This cover closes the underside of a 150 g camera quadcopter, which also stands on it. Datum: x right (seen from the front), y to the tail, z up from the ground, in mm.

- The body's flat bottom is at z 10. Ahead of y -65 its chin slopes up, to z 16.7 at y -73. Four bosses come down to z 3.5 at (±13, -48) and (±12, 9.8), for 1.7 x 5 screws with heads 3.2 wide and 1.4 high.
- It carries a video board, 21 x 42 x 0.8, centred on (0, -33), with 1.5 holes at (-8.3, -51.5) and (8.3, -14.5). Socket tails reach 1.5 below the board, which gives off up to 1.9 W. Body pegs end over its other corners, at z 6.85.
- A downward camera, 8 x 8, with a lens 5 wide and 1.6 long, sits at (0, -1).
- The nose camera tilts on 3 mm pins along x, at y -67.5, z 18.3, reaching x ±11.3. Their bearings are open below and must be closed. The camera is 16.5 wide and 10.5 high, with a rubber ring in a gap of 0.75 on each side. It tilts down by 60 degrees, where this cover must stop it.
- Yearly need: 200,000.

I make it a shallow ABS tray, injection moulded, with 1 mm walls and 1.5 degrees of draft. The floor's outside is at z 2.5. The four screws sit in round feet that reach z 0, so the craft stands on the feet and the screw heads stay 1.1 mm off the ground.

The board rests at z 6, which leaves the socket tails 1 mm above the floor. Two pins of 1.35 mm locate it in its holes and two plain posts prop the other corners, where the body's pegs hold it down. It needs no screws. Six slots of 12 x 1.4 mm under it let the heat out.

The downward camera drops into a pocket of 8.15 mm. A bezel round its lens stands 1 mm below the floor, so the glass is recessed by 0.4 mm. At the front, two prongs rise beside the nose camera and end in half-rounds of 3.2 mm that close its bearings. Between them the tray's front edge, at y -66.2 and z 10, stops the camera's tilt at about 60 degrees.

The part in build123d (millimetres):

```python
"""Belly cover."""

import math
from functools import cache
from build123d import *

WALL = 1.0
DRAFT = 1.0
SHELL_DRAFT = 1.5
RIB_DRAFT = 0.6
RIB = 1.0
SLIP = 0.15  # clearance of trapped and glued seats
BIG_CLEAR = 1.9
BIG_WELL = 3.7
BOTTOM_Z = 10
NOSE_Y = -73
CHIN = [(NOSE_Y, 16.7), (-65, BOTTOM_Z)]
HINGE_PLAY = 0.2
CAMERA_Y = -67.5
CAMERA_Z = 18.3
CAMERA_W = 16.5
CAMERA_PIN_D = 3
CAMERA_PIN_X = 11.3
RING_GAP = 0.75
BAY_X = CAMERA_W / 2 + RING_GAP
BELLY_PLAN = [(13.2, -67), (17, -53), (17, 11), (14, 15)]
BELLY_Z, BELLY_BEVEL, BELLY_FRONT = 2.5, 1.2, [(-66.2, BOTTOM_Z), (-57.2, 2.5)]
EAR_X, EAR_Y = 12.9, (-69.3, -62.5)
BELLY_SCREWS = [(13, -48), (12, 9.8)]
BELLY_VENTS_Y, BELLY_VENT = (-51, -47, -43, -39, -35, -31), (12, 1.4)
FLOW_Y = -1
FLOW_SIZE = 8
FLOW_LENS_D = 5
VIDEO_Y = -33
VIDEO_T = 0.8
SOCKET_TAIL = 2.3
VIDEO_Z = BELLY_Z + WALL + 1 + SOCKET_TAIL - VIDEO_T  # the tails of its link socket end 1 mm over the floor
VIDEO_HOLES, BOARD_PIN_D = [(-8.3, -18.5), (8.3, 18.5)], 1.5
LOW = (Align.CENTER, Align.CENTER, Align.MIN)
VIDEO_TOP_Z = VIDEO_Z + VIDEO_T


def lean(height, angle=DRAFT):
    return abs(height) * math.tan(math.radians(angle))


def both(points):
    """Each point, and its image on the left."""
    return [(side * x, *rest) for x, *rest in points for side in (-1, 1)]


def outline(half, inset=0):
    """A sketch that is symmetric about y, from its right half."""
    with BuildSketch() as sketch:
        Polygon(*half, *[(-x, y) for x, y in reversed(half)], align=None)
        if inset:
            offset(amount=-inset, kind=Kind.INTERSECTION)
    return sketch.sketch


def drafted(sketch, z0, z1, angle=DRAFT):
    """The sketch stands at z0 and narrows toward z1."""
    way, face = Vector(0, 0, math.copysign(1, z1 - z0)), Pos(0, 0, z0) * sketch.face()
    with BuildPart() as form:
        extrude(face, amount=abs(z1 - z0), dir=way)
        if angle:
            sides = [f for f in form.faces() if abs(f.normal_at().Z) < 0.5]
            draft(sides, Plane((0, 0, z0), z_dir=way), angle)
    return form.part


def block(x0, x1, y0, y1, z0, z1, angle=0):
    """A box that has these sizes at z0 and narrows toward z1."""
    with BuildSketch() as base:
        with Locations(((x0 + x1) / 2, (y0 + y1) / 2)):
            Rectangle(abs(x1 - x0), abs(y1 - y0))
    return drafted(base.sketch, z0, z1, angle)


def peg(d, root, tip, angle=RIB_DRAFT):
    """A boss, or the pin that cores a hole: this diameter at its tip, thicker toward its root."""
    with BuildPart() as form:
        with BuildSketch(Plane.XZ):
            Polygon((0, root), (d / 2 + lean(tip - root, angle), root), (d / 2, tip), (0, tip), align=None)
        revolve(axis=Axis.Z)
    return form.part


def turned(*profile):
    with BuildPart() as form:
        with BuildSketch(Plane.XZ):
            Polygon(*profile, align=None)
        revolve(axis=Axis.Z)
    return form.part


def bore(d, mouth, floor, lead=0.3, angle=0):
    """A hole with a lead-in at its mouth."""
    way, r = math.copysign(1, floor - mouth), d / 2 + lean(floor - mouth, angle)
    return turned((0, mouth), (r + lead, mouth), (r, mouth + way * lead), (d / 2, floor), (0, floor))


def pin(d, root, tip, lead=0.25):
    """A plain pin with a chamfered tip."""
    way = math.copysign(1, tip - root)
    return turned((0, root), (d / 2, root), (d / 2, tip - way * lead), (d / 2 - lead, tip), (0, tip))


def across(profile, x0, x1):
    """A side view (y, z), drawn out from x0 to x1."""
    with BuildPart() as form:
        with BuildSketch(Plane.YZ.offset(x0)):
            Polygon(*profile, align=None)
        extrude(amount=x1 - x0, dir=(1, 0, 0))
    return form.part


def bevelled(sketch, z0, z1, bevel, inset=0, angle=DRAFT):
    """A drafted form whose far edge is chamfered; the chamfer of an inset form keeps the wall even."""
    with BuildPart() as form:
        add(drafted(sketch, z0, z1, angle))
        chamfer(form.faces().sort_by(Axis.Z)[-1 if z1 > z0 else 0].edges(), bevel - inset * (2 - math.sqrt(2)))
    return form.part


def under(line, inset):
    """All that lies under a slope (y, z) which falls toward the tail, and inset beyond it."""
    (y0, z0), (y1, z1) = line
    slope = (z1 - z0) / (y1 - y0)
    up = inset * math.hypot(1, slope)
    return across([(y0 - 10, z0 - 10 * slope + up), (y1 + 10, z1 + 10 * slope + up), (y0 - 10, z1 + 10 * slope + up)], -40, 40)


@cache
def belly_skin(inset):
    with BuildPart() as skin:
        add(bevelled(outline(BELLY_PLAN, inset), BOTTOM_Z, BELLY_Z + inset, BELLY_BEVEL, inset, SHELL_DRAFT))
        add(under(BELLY_FRONT, inset), mode=Mode.SUBTRACT)
    return skin.part


def belly_ear():
    """Side view of the cheek that lies under the chin on each side of the camera."""
    on = lambda line, y: line[0][1] + (y - line[0][0]) * (line[1][1] - line[0][1]) / (line[1][0] - line[0][0])
    tip, root = EAR_Y
    return [(tip, on(CHIN, tip) - 0.1), (tip, on(BELLY_FRONT, tip) - 0.5), (root, on(BELLY_FRONT, root) - 0.5), (root, BOTTOM_Z - 0.1), (CHIN[1][0], BOTTOM_Z - 0.1)]


@cache
def make_belly_cover():
    floor, r = BELLY_Z + WALL, CAMERA_PIN_D / 2
    with BuildPart() as cover:
        add(belly_skin(0))
        add(belly_skin(WALL), mode=Mode.SUBTRACT)
        # Prongs that close the bearings of the camera
        for side in (-1, 1):
            add(across(belly_ear(), *sorted((side * (BAY_X - 0.1), side * EAR_X))))
            with BuildPart():
                add(block(side * (BAY_X - 0.05), side * (CAMERA_PIN_X + 0.1), CAMERA_Y - r - 0.1, CAMERA_Y + r + 0.1, BOTTOM_Z - 1, CAMERA_Z - 0.3, RIB_DRAFT))
                add(under(BELLY_FRONT, 0), mode=Mode.SUBTRACT)
        with Locations(Location((0, CAMERA_Y, CAMERA_Z), (0, 90, 0))):
            Cylinder(r + HINGE_PLAY / 2, 3 * CAMERA_PIN_X, mode=Mode.SUBTRACT)
        with Locations(*both(BELLY_SCREWS)):  # feet round the screw heads
            add(peg(BIG_WELL + 2 * RIB - 0.3, BELLY_Z + WALL / 2, 0, DRAFT))
            add(peg(BIG_WELL - 0.3, 0, BELLY_Z, DRAFT), mode=Mode.SUBTRACT)
            Cylinder(BIG_CLEAR / 2, 2 * (floor + 0.1), mode=Mode.SUBTRACT)
        with Locations(*[(x, VIDEO_Y + y) for x, y in VIDEO_HOLES]):
            add(peg(BOARD_PIN_D + 1.2, floor - 0.5, VIDEO_Z))
            add(pin(BOARD_PIN_D - SLIP, VIDEO_Z, VIDEO_TOP_Z + 0.8))
        with Locations(*[(-x, VIDEO_Y + y) for x, y in VIDEO_HOLES]):
            add(peg(BOARD_PIN_D + 0.5, floor - 0.5, VIDEO_Z))
        with Locations((0, FLOW_Y, floor)):  # pocket and bezel of the downward camera
            Box(FLOW_SIZE + SLIP + 2 * RIB, FLOW_SIZE + SLIP + 2 * RIB, 2, align=LOW)
            Box(FLOW_SIZE + SLIP, FLOW_SIZE + SLIP, 2, align=LOW, mode=Mode.SUBTRACT)
        with Locations((0, FLOW_Y)):
            add(peg(FLOW_LENS_D + 2.4, BELLY_Z, BELLY_Z - 1, 20))
            add(bore(FLOW_LENS_D + 0.2, BELLY_Z - 1, floor), mode=Mode.SUBTRACT)
        with BuildSketch(Plane.XY.offset(BELLY_Z)):
            with Locations(*[(0, y) for y in BELLY_VENTS_Y]):
                SlotOverall(*BELLY_VENT)
        extrude(amount=WALL, mode=Mode.SUBTRACT)
    return cover.part


result = make_belly_cover()
```
